One fixed axle is needed for a small compound gear in a servo, 10,000 a year. From the floor of the lower seat, a brass bush with a 1.00 mm bore spans 0 to 1.9 mm and another spans 5.85 to 7.75 mm, where the upper seat is closed. Between them a hardened steel gear with a 1.00 mm bore turns at up to 1,800 rpm in grease. Its teeth load the axle sideways with up to 70 N, centred 4.9 mm above the floor. The axle is dropped in by hand, and the upper bush is then lowered over it. Play at the gear must stay below 0.01 mm.

The bores leave room for barely 1 mm of steel, so strength has to come from the material. Between the bush faces the span is 3.95 mm; 70 N at 0.95 mm from the upper face bends the pin with about 50 N mm, or some 520 MPa. Hardened bearing steel carries that and resists wear from the hardened gear.

The pin is cut from wire, hardened and ground to 0.996 mm. That gives 0.004 mm of play in the gear and lets both ends slide into their bushes, so no press is needed at assembly. But the pin has the same 0.004 mm of play in the bushes, so the gear can shift by 0.008 mm in all. A 0.994 mm pin would slide in more easily, but its two fits add up to 0.012 mm, 0.002 mm over the limit. Only 0.002 mm is left for scatter in the sizes, so the pins are matched by lot to the bores.

It is 7.55 mm long, 0.2 mm less than the space between the closed seats. The seats therefore can't clamp it and hold the housing open, and the upper bush still covers 1.7 mm of it. A 0.15 mm chamfer at each end guides it into the bores, and makes the pin the same either way up.

CAD program (CadQuery, mm):

```python
"""Short pin."""

import cadquery as cq

HIGH_SEAM_Z = 16.4
END_PLAY = 0.05
GEAR_ROOM = 0.2
PINION_1_LENGTH = 2.5
PINION_3_LENGTH = 5.7
SHORT_BORE = 1
PIN_PLAY = 0.004  # counts twice at the gear: in its bore and in the bushes
PIN_CHAMFER = 0.15
SHORT_PIN_D = SHORT_BORE - PIN_PLAY
BUSH_PROUD = 0.2
HIGH_REBATE = 0.9
DECK_TOP_Z = 17.2
TOWER_TOP_Z = 21.6
DECK_Z = HIGH_SEAM_Z - HIGH_REBATE
BUSH_LENGTH = DECK_TOP_Z + BUSH_PROUD - DECK_Z
GEAR_1_Z = DECK_Z + BUSH_LENGTH + END_PLAY
GEAR_3_TOP_Z = GEAR_1_Z + PINION_1_LENGTH + END_PLAY + PINION_3_LENGTH
COVER_BUSH_Z = GEAR_3_TOP_Z + END_PLAY
SHORT_PIN_Z = TOWER_TOP_Z + BUSH_PROUD - BUSH_LENGTH
SHORT_PIN_LENGTH = COVER_BUSH_Z + BUSH_LENGTH - SHORT_PIN_Z - GEAR_ROOM
diameter = SHORT_PIN_D
length = SHORT_PIN_LENGTH

pin = (
    cq.Workplane("XY")
    .circle(diameter / 2)
    .extrude(length)
    .edges("%CIRCLE")
    .chamfer(PIN_CHAMFER)
)

result = pin
```
